In the steel deck of a floor sweeper there is an opening 236 mm long and 400 mm wide, through which the worn sweeping roller is changed; this part closes it. Measured from the opening's centre, the deck has four M6 threads at 136 mm fore and aft and 150 mm to each side, for hand knobs 25 mm across. Cable ducts stand on the deck 242 mm to each side. Below, the part carries a guide of 2 mm aluminium sheet, 392 mm wide, which continues the litter's path and must come out with it. The roller throws litter and dust against the guide, and electronics stand above the deck. One cleaner takes the part off by hand. The yearly need is 300.

This is a cover that keeps dust down and comes off by hand, so it should be flat, stiff and light. It is cut by laser from 3 mm 5052 aluminium and left bare. It weighs about 1.1 kg, against 3 kg in steel, and the aluminium guide can be welded straight to its underside.

At 304 × 430 mm it laps the deck by 34 mm at front and rear and by 15 mm at the sides. The wider laps hold the knobs: their holes lie 18 mm outside the opening and 16 mm inside the lid's edge, so a 25 mm knob stays within the lid's edge. The sides stay 27 mm clear of the cable ducts.

The four holes are 6.6 mm for M6, and the corners are rounded to 8 mm because the lid is handled.

CAD program (build123d, mm):

```python
"""Roller lid. x points aft and z up; the origin lies on the floor, 60 mm ahead of the opening's centre and 446 mm below the deck's top."""

from build123d import *

DECK_Z, DECK_T = 443, 3
DECK_TOP = DECK_Z + DECK_T
LID_FROM, LID_TO, LID_Y, LID_T = -58, 178, 200, 3  # opening in the deck, through which the roller's shells come out
SIDES = -1, 1  # left, right
MAX = (Align.CENTER, Align.CENTER, Align.MAX)


def bore(d, depth, places, before=0):
    """Holes that go in against each place's z axis."""
    with Locations(*[place * Pos(0, 0, before) for place in places]):
        Cylinder(d / 2, depth + before, align=MAX, mode=Mode.SUBTRACT)


LID_KNOBS = [Pos(x, s * 150, DECK_TOP + LID_T) for x in (LID_FROM - 18, LID_TO + 18) for s in SIDES]

with BuildPart() as lid:
    with BuildSketch(Plane.XY.offset(DECK_TOP)):
        with Locations(((LID_FROM + LID_TO) / 2, 0)):
            RectangleRounded(LID_TO - LID_FROM + 68, 2 * LID_Y + 30, 8)
    extrude(amount=LID_T)
    bore(6.6, LID_T, LID_KNOBS)

result = lid.part
```
